Close the open end of a small outer-rotor motor, hold the rotor's end bearing, and carry the sensor board that reads the rotor's angle.

Datum: motor axis; z 0 at the motor case's joint face, positive into the case.
- Case: 80 mm outside, bore 76.6 mm. M2.5 threads at 42 mm radius, at 112, 180 and 248 degrees.
- Rotor: 73.4 mm across, its end at z -1; from z 2 inward it is 75 mm across. It must not touch.
- Bearing 686 (6 × 13 × 5) from z -7 to -2. Its inner ring is pressed on the shaft, so the outer ring must slide in by hand.
- A 6 mm magnet on the shaft's end reaches z -9.5. The sensor board lies at z -12 and needs a free view of it. Its M2 screws are 16 mm either side of the axis, on the 0 to 180 degree line.
- The wearer's side is close, so keep it flat elsewhere.
- -20 to +50 °C; 600 a year.

The bearing has to run true to the case's bore. A spigot of 76.5 mm, 1.5 mm long, centres the cover there, and it is cut in the same set-up as the bearing seat. The seat is 13.01 mm, so the outer ring slides in and the cover comes off again without a puller.

The cover is only 3.5 mm thick at the rim. Inside, it is hollowed to 74.4 mm across and leaves a 1.5 mm floor, 1 mm clear of the rotor's end.

Only the middle stands out. An 18 mm boss holds the bearing, and a bar 38 mm long and 6 mm wide crosses it with the two M2 threads, 5 mm deep. Both end at z -12, which sets the board's height. An 11 mm hole through the boss lets the sensor face the magnet.

It is milled from 6061-T6, outside first. Three small lobes on the round edge carry the screws.

The model, in FreeCAD:

```python
"""Motor cover. The motor axis stands at x -60, y 0; z is as in the brief, and angles count from +x."""

import math
import FreeCAD as App
import Part
from FreeCAD import Vector

PITCH = {2: 0.4, 2.5: 0.45, 3: 0.5, 4: 0.7, 5: 0.8, 6: 1, 8: 1.25}
CLEAR = {2: 2.2, 2.5: 2.9, 3: 3.4, 4: 4.5, 5: 5.5, 6: 6.6}
LEAD = 0.3  # lead-in chamfer
MODULE, WHEEL_TEETH, PINION_TEETH = 1.25, 74, 22
SEAT_PLAY = 0.01
OFFSET = MODULE * (WHEEL_TEETH + PINION_TEETH) / 2
MOTOR = Vector(-OFFSET, 0, 0)
BARREL_R = 40
MOTOR_BORE = 76.6
COVER_BACK = -3.5
COVER_BOSS = -12
ENCODER_SCREWS = [(16, 0), (-16, 0)]
SCREW_R = 42
SCREW_ANGLES = (112, 180, 248)
BOSS_R = 3
BLEND_R = 4.2  # inside corners, rounded for the end mill


def polar(r, a, about=Vector(0, 0, 0)):
    return about + Vector(r * math.cos(math.radians(a)), r * math.sin(math.radians(a)), 0)


def arc(start, mid, end):
    return Part.Arc(start, mid, end).toShape()


def line(start, end):
    return Part.LineSegment(start, end).toShape()


def blend(start, end, centre):
    """The rounding of an inside corner."""
    way = (start + end) * 0.5 - centre
    return arc(start, centre + way * (BLEND_R / way.Length), end)


def rounds(points, d, z0, z1):
    """Upright bosses or plain holes from z0 up to z1."""
    return [Part.makeCylinder(d / 2, z1 - z0, Vector(p.x, p.y, z0)) for p in points]


def tapped(points, m, mouth, end):
    """Blind threads, with the core hole two pitches deeper."""
    return rounds(points, m, mouth, end) + rounds(points, m - PITCH[m], mouth, end + 2 * PITCH[m])


MOTOR_SCREWS = [polar(SCREW_R, a, MOTOR) for a in SCREW_ANGLES]


def barrel_outline():
    """The joint face of gear case and motor cover."""
    reach = BARREL_R + BLEND_R
    gap = BOSS_R + BLEND_R
    # angle at the motor axis between a screw and the centre of its blend
    w = math.degrees(math.acos((reach**2 + SCREW_R**2 - gap**2) / (2 * reach * SCREW_R)))
    edges = []
    for a, following in zip(SCREW_ANGLES, SCREW_ANGLES[1:] + (SCREW_ANGLES[0] + 360,)):
        screw = polar(SCREW_R, a, MOTOR)
        c0, c1 = polar(reach, a - w, MOTOR), polar(reach, a + w, MOTOR)
        b0 = screw + (c0 - screw) * (BOSS_R / gap)
        b1 = screw + (c1 - screw) * (BOSS_R / gap)
        leave = polar(BARREL_R, a + w, MOTOR)
        edges += [
            blend(polar(BARREL_R, a - w, MOTOR), b0, c0),
            arc(b0, polar(SCREW_R + BOSS_R, a, MOTOR), b1),
            blend(b1, leave, c1),
            arc(leave, polar(BARREL_R, (a + following) / 2, MOTOR), polar(BARREL_R, following - w, MOTOR)),
        ]
    return Part.Face(Part.Wire(edges))


def rib_outline():
    """A round hub on a slot-shaped rib, 38 x 6 overall."""
    hub, half_length, half_width = 9, 19, 3
    straight = half_length - half_width
    y = half_width + BLEND_R
    x = math.sqrt((hub + BLEND_R) ** 2 - y**2)
    k = hub / (hub + BLEND_R)
    edges = []
    for s in (1, -1):
        def at(px, py):
            return MOTOR + Vector(s * px, s * py, 0)

        edges += [
            line(at(x, -half_width), at(straight, -half_width)),
            arc(at(straight, -half_width), at(half_length, 0), at(straight, half_width)),
            line(at(straight, half_width), at(x, half_width)),
            blend(at(x, half_width), at(k * x, k * y), at(x, y)),
            arc(at(k * x, k * y), at(0, hub), at(-k * x, k * y)),
            blend(at(-k * x, k * y), at(-x, half_width), at(-x, y)),
        ]
    return Part.Face(Part.Wire(edges))


def make_motor_cover():
    cover = barrel_outline().extrude(Vector(0, 0, COVER_BACK))
    spigot = rounds([MOTOR], MOTOR_BORE - 0.1, 0, 1.5)
    rib = rib_outline().translated(Vector(0, 0, COVER_BOSS)).extrude(Vector(0, 0, COVER_BACK - COVER_BOSS))
    cover = cover.multiFuse(spigot + [rib]).removeSplitter()

    seat = 13 + SEAT_PLAY  # 686
    holes = rounds([MOTOR], 74.4, -2, 1.5)
    holes += [Part.makeCone(seat / 2, seat / 2 + LEAD, LEAD, MOTOR + Vector(0, 0, -2 - LEAD))]
    holes += rounds([MOTOR], seat, -7.2, -2 - LEAD)
    holes += rounds([MOTOR], 11, COVER_BOSS, -7)
    holes += rounds(MOTOR_SCREWS, CLEAR[2.5], COVER_BACK, 0)
    holes += tapped([MOTOR + Vector(x, y, 0) for x, y in ENCODER_SCREWS], 2, COVER_BOSS, COVER_BOSS + 5)
    for hole in holes:
        cover = cover.cut(hole)
    return cover.removeSplitter()


result = make_motor_cover()
Part.show(result)
```
